You're designing the top, sides and back of a toy robot's head. Datum: the middle of the nod axis. The face joins on a flat seam 23 mm in front of it. The shared rim runs from 27 below to 37 above, 63 wide at the bottom and 72 wide from 2 above upward.

The neck comes up from below. Up to 17 below the axis it has a round foot, 31 wide, which reaches 11 in front. Above that it reaches from 9.5 in front of the axis to 23 behind it, and 13 above. It is 26 wide, with 8 mm journals out to 16.95 on each side, an 8 × 1.5 O-ring on each, and 4 mm stop pins 9.5 above the axis. The head tips back 15° from level, and your piece stops it at level. An eye carrier screws on from the front. It brings the front halves of the bearings and has 2.6 holes at ±23, level with the axis.

The face has 4.2 spigots, 1 long with 1.9 bores, at ±22.5 and 19.5 below. It also has 2.05 pegs, 2.7 long, at ±33 and 22 above.

A launcher leaves a circle of 58 radius about the neck axis, 4 behind the nod axis. Children lift the whole robot by the head, 10 N. 100,000 yearly.

One deep cup leaves no seam on the back of the head, so the hood is a single ABS moulding, 72 mm deep with 1.6 mm walls. It narrows steadily to the rear, which gives the draft to pull it off a long core and keeps it inside the launcher's circle.

The bearings are two ribs about 3 mm thick, ending at the nod axis. Each has the rear half of an O-ring seat, 10.3 mm, and of an 8.25 mm bore. The eye carrier closes them, so the neck needs no separate caps. A passage 35 mm wide in front of the ribs lets the journals in from below. Cut by the passage alone, the lip between it and the seam would run out to a knife edge of about 30°, just where fingers lift the head. So the lip ends square 3 mm behind the seam, where it is still 1.3 mm thick. Notches in the ribs meet the neck's stop pins when the head is level. With their draft the ribs grow to 3.9 mm where they meet the 1.6 mm back wall, and solid ones would leave two sink marks on the back of the head. So each is cored from behind with a slot 1.5 mm wide, 6 high and 8 deep, which leaves 1.2 mm on either side and looks like a vent. The ribs will also mark the underside beside the neck, where it hardly shows.

Two slim posts with pilot holes take the carrier's screws. The face is held by two screws from behind, in wells low on the hood. Two small sockets take its upper pegs, so no screw shows from the front.

The part in CadQuery (millimetres):

```python
"""Head hood. z = 0 is the seam with the face, and z runs to the rear; y is the height. The nod axis lies at y = 343, z = 23."""

import math
import cadquery as cq

WALL = 1.6
DRAFT = 0.6
PILOT, PILOT_DEPTH, SCREW_HOLE = 1.9, 11, 2.6
WELL_POST, WELL, SPIGOT, SPIGOT_L, SEAT = 7.4, 5, 4.2, 1, 2.6
JOURNAL = 8
RING_SEAT = 10.3
RING_ROOM = 2.2
JOURNAL_L = 3.7
PLAY = 0.25
HEAD_SEAM = 27
NOD = (-4, 343)
FACE = [(31.5, 316, 5), (36, 345, 120), (36, 380, 5)]
HOOD = [(0, 316, 380, 36, 4.5, 5), (9, 321.5, 379, 35.3, 4, 5), (19, 330, 376.5, 34, 3.5, 5), (29, 338, 373.5, 32.5, 3, 5), (42, 345, 369, 30, 2.5, 5), (66, 346, 360, 25, 1.5, 4), (72, 349, 356, 21, 1, 2.5)]
FACE_SCREWS, FACE_PEGS, CARRIER_SCREWS = [(-22.5, 323.5), (22.5, 323.5)], [(-33, 365), (33, 365)], [(-23, 343), (23, 343)]
NECK_W = 13
STOP_PIN = 4
STOP_R = 9.5
CHIN_LIP = 3  # from the seam to the lip's square end
RIB_SLOT = (1.5, 6, 8)  # width, height and depth
SKIN_STEPS = 8  # loft steps between two rows of the hood


def lean(height, degrees=DRAFT):
    return abs(height) * math.tan(math.radians(degrees))


def both(half):
    """A symmetric outline from its half at +x."""
    return [*half, *((-x, y, r) for x, y, r in reversed(half) if x)]


def shares(corners):
    """The share of the side before and of the side after that each corner's radius takes."""
    points = [cq.Vector(c[0], c[1]) for c in corners]
    ways = [q - p for p, q in zip(points, points[1:] + points[:1])]
    sides = [way.Length for way in ways]
    wants = [c[2] * math.tan(ways[k - 1].getAngle(ways[k]) / 2) for k, c in enumerate(corners)]
    fits = [min(1, 0.96 * side / (a + b + 1e-9)) for side, a, b in zip(sides, wants, wants[1:] + wants[:1])]
    takes = [want * min(fits[k - 1], fits[k]) for k, want in enumerate(wants)]
    return [(take / sides[k - 1], take / sides[k]) for k, take in enumerate(takes)]


def slab(x0, x1, y0, y1, z0, z1, r=0, draft=DRAFT):
    """A block that has these sides at z0 and narrows toward z1; a negative draft widens it."""

    def section(by):
        sketch = cq.Sketch().rect(x1 - x0 - 2 * by, y1 - y0 - 2 * by)
        return sketch.vertices().fillet(r - by) if r else sketch

    end = section(lean(z1 - z0, draft)).moved(cq.Location((0, 0, z1 - z0)))
    return (
        cq.Workplane("XY", origin=((x0 + x1) / 2, (y0 + y1) / 2, z0))
        .placeSketch(section(0), end)
        .loft(ruled=True)
        .val()
    )


def peg(at, d, z0, z1, draft=DRAFT):
    """A round pin of diameter d at z0 that narrows toward z1; a negative draft widens it."""
    plane = cq.Plane(origin=(at[0], at[1], z0), xDir=(0.8, 0.6, 0), normal=(0, 0, z1 - z0))
    height = abs(z1 - z0)
    if draft:
        pin = cq.Solid.makeCone(d / 2, d / 2 - lean(height, draft), height)
    else:
        pin = cq.Solid.makeCylinder(d / 2, height)
    return pin.moved(cq.Location(plane))


def rib(x0, x1, y0, y1, z0, z1=50):
    """A rib that ends at z0 and thickens toward the wall."""
    return slab(min(x0, x1), max(x0, x1), min(y0, y1), max(y0, y1), z0, z1, draft=-DRAFT)


def ring_of(corners, z):
    """The Bezier segments of a rounded outline at height z."""
    points, parts, segments = [cq.Vector(c[0], c[1], z) for c in corners], shares(corners), []
    for k, (p, (before, after)) in enumerate(zip(points, parts)):
        q = points[(k + 1) % len(points)]
        start, end = p + (points[k - 1] - p) * before, p + (q - p) * after
        segments += [[start, start + (p - start) * 0.6, end + (p - end) * 0.6, end], [end, q + (p - q) * parts[(k + 1) % len(points)][0]]]
    return segments


def blend(sections, v):
    """The closed wire at v, from 0 to 1, between the first and the last of four control sections."""
    weights = [(1 - v) ** 3, 3 * v * (1 - v) ** 2, 3 * v ** 2 * (1 - v), v ** 3]
    edges = []
    for segments in zip(*sections):
        points = [sum((p * w for p, w in zip(column, weights)), cq.Vector(0, 0, 0)) for column in zip(*segments)]
        edges.append(cq.Edge.makeBezier(points))
    return cq.Wire.assembleEdges(edges)


def skinned(sections):
    """A smooth solid over control sections, each a chain of Bezier segments; every third section lies on the skin."""
    ends = [sections[k][0][0].z for k in (0, -1)]
    faces = []
    for k in range(0, len(sections) - 1, 3):
        bay = cq.Solid.makeLoft([blend(sections[k:k + 4], i / SKIN_STEPS) for i in range(SKIN_STEPS + 1)])
        # the flat faces between the bays fall away
        faces += [f for f in bay.Faces() if f.geomType() != "PLANE" or min(abs(f.Center().z - z) for z in ends) < 1e-3]
    return cq.Solid.makeSolid(cq.Shell.makeShell(faces))


def rates(rows, ends):
    """Steps between rows, and the slopes of curves that pass through them without overshooting; a round end turns inward."""
    steps = [math.hypot(b[0] - a[0], max(abs(v - u) for u, v in zip(a[1:4], b[1:4]))) for a, b in zip(rows, rows[1:])]
    chords = [[(v - u) / h for u, v in zip(a, b)] for a, b, h in zip(rows, rows[1:], steps)]
    middle = [[2 * p * q / (p + q) if p * q > 0 else 0 for p, q in zip(a, b)] for a, b in zip(chords, chords[1:])]
    first, last = ([c[0] * 0.2, *(v * 1.5 for v in c[1:4]), *c[4:]] if is_round else c for c, is_round in zip((chords[0], chords[-1]), ends))
    return steps, [first, *middle, last]


def inner_rows(rows, wall, ends):
    """The rows of the room inside a wall. It runs on past an end that isn't round."""
    moved = []
    for k, (row, rate) in enumerate(zip(rows, rates(rows, ends)[1])):
        grows = [-rate[1] / rate[0], rate[2] / rate[0], rate[3] / rate[0]]
        shift = wall * sum(g / math.hypot(1, g) for g in grows) / 3
        if k in (0, len(rows) - 1):
            shift = (wall if ends[k > 0] else -0.5 * (wall > 0)) * (-1 if k else 1)
        low, high, top = (wall * math.hypot(1, g) - shift * g for g in grows)
        moved.append((row[0] + shift, row[1] + low, row[2] - high, row[3] - top, *row[4:]))
    return moved


def control_rows(rows, wall, ends):
    rows = inner_rows(rows, wall, ends) if wall else rows
    (steps, slopes), net = rates(rows, ends), [rows[0]]
    for a, b, p, q, h in zip(rows, rows[1:], slopes, slopes[1:], steps):
        net += [[v + s * h / 3 for v, s in zip(a, p)], [v - s * h / 3 for v, s in zip(b, q)], b]
    return net


def friction_seat(start, side, beyond=0.6):
    """The half bores of a friction pivot, from the face where the journal enters: the O-ring's seat, then the bearing."""
    profile = [(-1.5, 0), (-0.5, RING_SEAT / 2), (RING_ROOM - 0.1, RING_SEAT / 2), (RING_ROOM, (JOURNAL + PLAY) / 2), (JOURNAL_L + beyond, (JOURNAL + PLAY) / 2), (JOURNAL_L + beyond + 0.1, 0)]
    plane = cq.Plane(origin=start, xDir=(side, 0, 0), normal=(0, side, 0))
    return cq.Workplane(plane).polyline(profile).close().revolve(360, (0, 0, 0), (1, 0, 0)).val()


def hood_skin(wall=0.0):
    sections, widest = [], (FACE[1][1] - FACE[0][1]) / (FACE[2][1] - FACE[0][1])
    for z, low, high, half, tuck, r in control_rows(HOOD, wall, (False, True)):
        corners = both([(half - tuck, low, max(r - wall, 1)), (half, low + widest * (high - low), 120), (half, high, max(r - wall, 1))])
        sections.append(ring_of(corners, z))
    return skinned(sections)


def nod_bearing(z, stop):
    """Half bores for the neck's journals in a pair of ribs, and notches whose floors stop its pins."""
    inner = NECK_W + PLAY
    cuts = [friction_seat((side * inner, NOD[1], z), side) for side in (-1, 1)]
    return cuts, [slab(side * (inner + 1.6) - 2.4, side * (inner + 1.6) + 2.4, NOD[1] + STOP_R - STOP_PIN / 2 - 0.7, NOD[1] + STOP_R + STOP_PIN / 2 + 0.4, *stop) for side in (-1, 1)]


z, inner = HEAD_SEAM + NOD[0], NECK_W + PLAY

# the room, less the posts, pegs and ribs that stand in it
posts = [peg(at, WELL_POST, 0, 45, -DRAFT) for at in FACE_SCREWS]
posts += [peg(at, 4.4, 0, 45, -DRAFT).cut(peg(at, PILOT, 0, PILOT_DEPTH)) for at in CARRIER_SCREWS]
posts += [peg(at, 4.4, 0, 40, -DRAFT).cut(peg(at, 2.2, -1, 3, 0)) for at in FACE_PEGS]
ribs = [rib(side * (inner + 0.2), side * (inner + JOURNAL_L - 0.6), 330, NOD[1] + STOP_R + STOP_PIN / 2 + 2, z, 80) for side in (-1, 1)]
room = hood_skin(WALL).cut(*posts).clean().cut(*ribs).clean()

# openings
seats = [peg(at, SPIGOT + PLAY, -1, SPIGOT_L, 0).fuse(peg(at, SCREW_HOLE, 0, SEAT, 0)) for at in FACE_SCREWS]
bores, stops = nod_bearing(z, (z - 1, z + STOP_PIN / 2))
wide = inner + JOURNAL_L + 0.6  # the neck's journals pass here on their way in
neck = slab(-wide, wide, 319, 336, -1, z - 0.1, r=1).fuse(slab(-inner - 0.5, inner + 0.5, 328, 349, -1, 50, r=2)).clean()

# wells
wells = [peg(at, WELL, SEAT, 45, -DRAFT) for at in FACE_SCREWS]
wells.append(slab(-wide, wide, 310, 320.5, CHIN_LIP, 9, draft=-DRAFT))  # the lip under the chin ends square, not in a knife edge
(slot, high, deep), (back, low, top) = RIB_SLOT, HOOD[-1][:3]
x, y = inner + JOURNAL_L / 2 - 0.2, (low + top) / 2
wells += [slab(side * x - slot / 2, side * x + slot / 2, y - high / 2, y + high / 2, back + 1, back - deep, r=0.5) for side in (-1, 1)]  # they core the bearing ribs against sink marks

piece = hood_skin().cut(room).clean()
piece = piece.cut(*seats, *bores, *stops, neck).clean()
piece = piece.cut(*wells).clean()

result = cq.Workplane(obj=piece)
```
